This shield carries a whole servo motor on its machine, and holds the front bearing and the shaft seal. Datum: centre of the flange face; plus is toward the shaft end, 90° is up.

- Machine: flange on the FF215 pattern, spigot 180 j6 x 4 mm, four 14 mm holes on a 215 mm circle at the diagonals.
- Next section, at -78: spigot 172 mm across, 9.5 long, with O-ring; 3 mm dowel at radius 93.5, 270°.
- Eight M6 screws through, radius 98, 25° either side of each axis; heads 10 x 6 below the flange face.
- Bearing 85 x 19, front face at -13; 3.7 kN radially.
- Seal 72 x 8, outer face at -0.5.
- Clamping ring, 140 mm across, from -33, with a nose 85 mm across that reaches -32 and presses on the bearing: four M6 screws from the front, radius 49, on the axes, heads 12 x 4.6 with a sealing coat under them; two 6 mm pins, radius 49, at 45 and 225°, for 85 N m. Screw heads 10 x 6 stand before it on radius 62, at the diagonals.
- A brake, 140 mm across, lies behind.
- Sealed to IP65; 5,000 yearly.

Thick ears beside thinner walls would be porous in a pressure die, so the shield is sand-cast in A356, with 1 degree of draft outside and 2.5 mm of stock where it is machined. The ears are 14 mm thick. Scoops behind them make room for the mounting bolts' heads.

The bearing sits in a hub that stands back from a web, and eight 6 mm ribs tie the hub to the outer wall, so that the 3.7 kN does not bend the web alone. The ribs miss the screw heads on the diagonals. The hub ends at -32.7, 0.3 mm short of the clamping ring, so that the ring always presses on the bearing and never on the hub.

Both screw circles have counterbores, 7 and 7.5 mm below the flange face, which keep every head under it. On radius 49 they are 12.7 mm across, for the 12 mm heads. On radius 98 that size would leave only 0.6 mm of wall to the flange's cast side, less than a sand casting varies, so some would break out. These eight are therefore 11 mm across, which still clears the 10 mm heads and leaves 1.4 mm. The joint's bore has a 20 degree lead-in for the O-ring. The flange face stays free of paint.

CAD program (build123d, mm):

```python
"""Front shield."""

import math
from build123d import *

STOCK = 2.5  # on cast faces that are machined
DRAFT = math.tan(math.radians(1))  # outer walls
CORE_DRAFT = math.tan(math.radians(1.5))  # cored walls
LEAD_IN = 0.5
BODY_HALF, CROWN = 97.1, 430
GROOVE_EDGE, GROOVE_APEX, GROOVE_ROOT, EDGE_R = 61.5, 63.6, 9, 1.5
STRIP_W, STRIP_DEPTH = 74, 0.5  # sunk strip on the left and right
SCOOP_CIRCLE = 206
SCOOP_R = 11.8
SPIGOT_L = 9.5
ROOM_R = 86  # radius of the bore at the joint
DOWEL_R = 93.5
DOWEL_SLIP_D = 3.2
DOWEL_HOLE_L = 5
FRONT_L = 78
BAND_Z = -FRONT_L
FLANGE_W, FLANGE_CORNERS, EAR_T = 196, 245, 14
PILOT_D, PILOT_L = 180, 4
BOLT_CIRCLE, BOLT_HOLE, BOLT_CHAMFER = 215, 14, 1
PLATEAU_Z, MOAT_Z, SEAL_Z = -2.5, -8.5, -0.5  # steps of the recessed face
MOAT_PAD_R, MOAT_PAD_ANGLE, MOAT_PAD_W, MOAT_PAD_H = 75, 257, 20, 0.5  # a low field cast across the moat
TIE_R = 98
TIE_ANGLE = 25
TIE_SEAT_Z = -7
TIE_COUNTERBORE = 11  # leaves 1.4 of wall to the flange's cast side
FACE_SCREW_R = 49
FACE_SEAT_Z = -7.5
M6_HOLE = 6.6
M6_COUNTERBORE = 12.7
TIE_ANGLES = [side + way * TIE_ANGLE for side in range(0, 360, 90) for way in (-1, 1)]
FACE_ANGLES = [0, 90, 180, 270]
CORNER_ANGLES = [45, 135, 225, 315]
LIP_Z, WEB_Z, RIB_Z, HUB_Z, HUB_R, RIB_W = -11, -16, -29, -32.7, 55.5, 6  # inside the front shield
FRONT_BEARING = (45, 85, 19)
FRONT_BEARING_Z = -13
SEAL_D = 72
SEAL_W = 8
HUB_PIN_ANGLES = [45, 225]
HUB_PIN_D = 6
HUB_PIN_IN = 10
UP = (Align.CENTER, Align.CENTER, Align.MIN)


def polar(r, angle):
    return r * math.cos(math.radians(angle)), r * math.sin(math.radians(angle))


def ring_of(r, angles, z=0):
    return [(*polar(r, angle), z) for angle in angles]


def outline(corners, plane=Plane.XY):
    """A polygon; a corner's third number is its radius."""
    with BuildSketch(plane) as sketch:
        Polygon(*[corner[:2] for corner in corners], align=None)
        for radius in sorted({corner[2] for corner in corners if len(corner) == 3}):
            places = [corner[:2] for corner in corners if corner[2:] == (radius,)]
            fillet([v for v in sketch.vertices() if any(math.dist((v.X, v.Y), place) < 0.001 for place in places)], radius)
    return sketch.sketch


def turned(corners):
    """A body of revolution about z, from (radius, z) corners."""
    with BuildPart() as body:
        revolve(outline(corners, Plane.XZ), Axis.Z)
    return body.part


def crowned_square(half, crown):
    with BuildSketch() as square:
        Rectangle(3 * half, 3 * half)
        for side in FACE_ANGLES:
            with Locations(Rot(0, 0, side) * Pos(crown - half, 0)):
                Circle(crown, mode=Mode.INTERSECT)
    return square.sketch


def body_section(z, grow=0.0, apex=GROOVE_APEX, root=GROOVE_ROOT):
    """The outline of the body at z, offset outward by grow."""
    edge = (GROOVE_EDGE + grow, BODY_HALF - CROWN + math.sqrt(CROWN**2 - GROOVE_EDGE**2) + grow)
    half, crown, apex = BODY_HALF + grow, CROWN + grow, apex + grow
    past = (2 * edge[0] - apex, 2 * edge[1] - apex)
    with BuildSketch() as strips:
        Rectangle(3 * half, STRIP_W - 2 * grow)
        add(crowned_square(half - STRIP_DEPTH, crown - STRIP_DEPTH), mode=Mode.SUBTRACT)
    with BuildSketch(Plane.XY.offset(z)) as section:
        add(crowned_square(half, crown))
        with PolarLocations(0, 4):
            Polygon((apex, apex), past[::-1], (past[1], past[1]), past, align=None, mode=Mode.SUBTRACT)
        fillet(section.vertices().sort_by_distance((0, 0, 0))[:4], root - grow)
        fillet(section.vertices().sort_by_distance((0, 0, 0))[-8:], EDGE_R + grow)
        add(strips.sketch, mode=Mode.SUBTRACT)
    return section.sketch


def rib(from_r, height):
    with BuildPart() as web:
        extrude(outline([(from_r, -RIB_W / 2), (ROOM_R + 1, -RIB_W / 2), (ROOM_R + 1, RIB_W / 2), (from_r, RIB_W / 2)]), amount=height, taper=2)
    return web.part


def mouth_corners(bore, face_z, way):
    """A 20 degree lead-in that lets an O-ring into a bore."""
    return [(bore / 2 + 0.7, face_z), (bore / 2, face_z + 2 * way)]


def flange_section(z):
    shrink = (z + EAR_T) * DRAFT
    half = FLANGE_W / 2 - shrink
    with BuildSketch(Plane.XY.offset(z)) as flange:
        add(crowned_square(half, CROWN + half - BODY_HALF))
        Circle(FLANGE_CORNERS / 2 - shrink, mode=Mode.INTERSECT)
        fillet(flange.vertices(), 3)
    return flange.sketch


def front_shield_casting():
    top, end, hub_end = PILOT_L + STOCK, BAND_Z - STOCK, HUB_Z - STOCK
    pilot, room = PILOT_D / 2 + STOCK, ROOM_R - STOCK
    with BuildPart() as casting:
        loft([flange_section(STOCK), flange_section(-EAR_T)], ruled=True)
        with BuildPart():
            loft([body_section(z, FLANGE_W / 2 - BODY_HALF + (z + EAR_T) * DRAFT) for z in (-EAR_T, end)], ruled=True)
            with Locations(*ring_of(SCOOP_CIRCLE / 2, CORNER_ANGLES, end)):
                Cone(SCOOP_R + 0.6, SCOOP_R - 0.6, -EAR_T - end, align=UP, mode=Mode.SUBTRACT)
        # the pilot, and the stepped recess inside it
        add(turned([(0, STOCK), (pilot + 3, STOCK - 1), (pilot + 3, STOCK), (pilot + 0.2, STOCK, 2), (pilot, top), (0, top)]))
        add(turned([(0, top), (84.8, top), (84.2, -1.5, 0.8), (82.4, -1.5, 0.8), (82.2, -4.5, 0.8), (80.4, -4.5, 0.8), (80, MOAT_Z, 1.5), (69.5, MOAT_Z, 1.5),
                    (68.5, PLATEAU_Z, 1), (41, PLATEAU_Z, 0.8), (40.3, SEAL_Z, 0.8), (SEAL_D / 2 - STOCK, SEAL_Z), (33, -EAR_T), (0, -EAR_T)]), mode=Mode.SUBTRACT)
        with BuildSketch(Plane.XY.offset(MOAT_Z - 1)):
            with PolarLocations(MOAT_PAD_R, 1, start_angle=MOAT_PAD_ANGLE):
                Rectangle(MOAT_PAD_W, MOAT_PAD_W)
        extrude(amount=MOAT_PAD_H + 1, taper=10)
        # the brake's room, round a ribbed bearing hub
        with BuildPart(mode=Mode.SUBTRACT):
            add(turned([(0, -EAR_T), (39.4, -EAR_T, 2), (FRONT_BEARING[1] / 2 - STOCK, hub_end), (HUB_R, hub_end), (HUB_R + 1, WEB_Z, 3),
                        (room - (WEB_Z - end) * CORE_DRAFT, WEB_Z, 4), (room, end), (0, end)]))
            with Locations((0, 0, WEB_Z + 1)):
                with PolarLocations(0, 8, start_angle=22.5):
                    add(rib(HUB_R - 1, RIB_Z - WEB_Z - 1), mode=Mode.SUBTRACT)
    return casting.part


rim, pilot, seal, seat = FLANGE_CORNERS / 2 + 1, PILOT_D / 2, SEAL_D / 2, FRONT_BEARING[1] / 2
with BuildPart() as shield:
    add(front_shield_casting())
    add(turned([(rim, 0), (pilot, 0), (pilot, PILOT_L - LEAD_IN), (pilot - LEAD_IN, PILOT_L), (seal + LEAD_IN, PILOT_L), (seal + LEAD_IN, SEAL_Z),
                (seal, SEAL_Z - 1.2), (seal, SEAL_Z - SEAL_W), (0, SEAL_Z - SEAL_W), (0, PILOT_L + 3), (rim, PILOT_L + 3)]), mode=Mode.SUBTRACT)
    add(turned([(rim, BAND_Z), *mouth_corners(2 * ROOM_R, BAND_Z, 1), (ROOM_R, BAND_Z + SPIGOT_L + 1), (60, BAND_Z + SPIGOT_L + 1), (60, HUB_Z),
                (seat + LEAD_IN, HUB_Z), (seat, HUB_Z + LEAD_IN), (seat, FRONT_BEARING_Z), (seat - 4, FRONT_BEARING_Z), (seat - 4, LIP_Z), (0, LIP_Z),
                (0, BAND_Z - 3), (rim, BAND_Z - 3)]), mode=Mode.SUBTRACT)
    with Locations(*ring_of(BOLT_CIRCLE / 2, CORNER_ANGLES)):
        CounterSinkHole(BOLT_HOLE / 2, BOLT_HOLE / 2 + BOLT_CHAMFER, EAR_T + 1, 90)
    with Locations(*ring_of(TIE_R, TIE_ANGLES)):
        CounterBoreHole(M6_HOLE / 2, TIE_COUNTERBORE / 2, -TIE_SEAT_Z, FRONT_L)
    with Locations(*ring_of(FACE_SCREW_R, FACE_ANGLES)):
        CounterBoreHole(M6_HOLE / 2, M6_COUNTERBORE / 2, -FACE_SEAT_Z, 1 - HUB_Z)
    with Locations(*ring_of(FACE_SCREW_R, HUB_PIN_ANGLES, HUB_Z)):
        Hole(HUB_PIN_D / 2, HUB_PIN_IN + 1)
    with Locations((0, -DOWEL_R, BAND_Z)):
        Hole(DOWEL_SLIP_D / 2, DOWEL_HOLE_L)

result = shield.part
```
